- Inner skin of the mist collar at the outlet of a large fan: it guides the air and carries a ring main with nozzles. 30 a year.
- Datum: the rear end, on the fan's axis.
- End rings: flat, with 740 mm bores, their facing sides 405 mm apart. The skin spans the gap between them, flush with the bores.
- Ring main: outside the skin, centred 325 mm from the datum, 60 mm wide, its flat inner face at radius 376. Eight stays join it to the skin. Filled, it weighs about 20 kg.
- Nozzles: 48, evenly spaced, screwed into the ring from inside. Each has a 14 mm hexagon that must seat on the ring itself. The ring's threads are cut after welding.
- Rolled and welded rings are round only to a few millimetres.
- Air at about 39 m/s, always wet.

Constant water calls for stainless 304, and a plain cylinder at this volume for rolled sheet. The blank is laser-cut with its holes, rolled to a 740 mm bore and closed with one seam. At 2 mm it welds well to the end rings and carries the 20 kg ring through its stays. Its outer face lies at radius 372, which leaves 4 mm to the ring for roundness errors.

The nozzles must seal on the ring, so the skin has to keep out of their way. A 14 mm hexagon measures 16.2 over its corners. The holes are 22, leaving nearly 3 mm all round for a thin socket and for a ring that sits slightly off. The ring's threads are cut through the same holes.

Between neighbouring holes about 26 mm of steel remains. The seam lies low down, midway between two of them.

The model, in CadQuery:

```python
"""Collar liner."""

import cadquery as cq

DUCT_Z = (-255, 664)
COLLAR_BORE = 370
COLLAR_END = 1088
COLLAR_T = 2
RING_T = 8
COLLAR_START, COLLAR_FACE_T = DUCT_Z[1] + RING_T, 3
MIST_Z = 1005
MIST_NOZZLES = 48
NOZZLE_HOLE = 22


def shell(bore, t, length, seam):
    """A rolled shell from z = 0, with its seam at that angle."""
    return (
        cq.Workplane("XY")
        .circle(bore + t)
        .circle(bore)
        .extrude(length)
        .rotate((0, 0, 0), (0, 0, 1), seam)
    )


SHELL_Z = (COLLAR_START + RING_T, COLLAR_END - COLLAR_FACE_T)
SEAM = 270 - 5 * 180 / MIST_NOZZLES  # low down, between two nozzles

nozzle_hole = cq.Workplane("YZ").circle(NOZZLE_HOLE / 2).extrude(6).val()
nozzle_holes = (
    cq.Workplane("XY", origin=(0, 0, MIST_Z - SHELL_Z[0]))
    .polarArray(COLLAR_BORE - 2, 0, 360, MIST_NOZZLES)
    .eachpoint(lambda loc: nozzle_hole.moved(loc), True)
)

result = shell(COLLAR_BORE, COLLAR_T, SHELL_Z[1] - SHELL_Z[0], SEAM).cut(nozzle_holes)
```
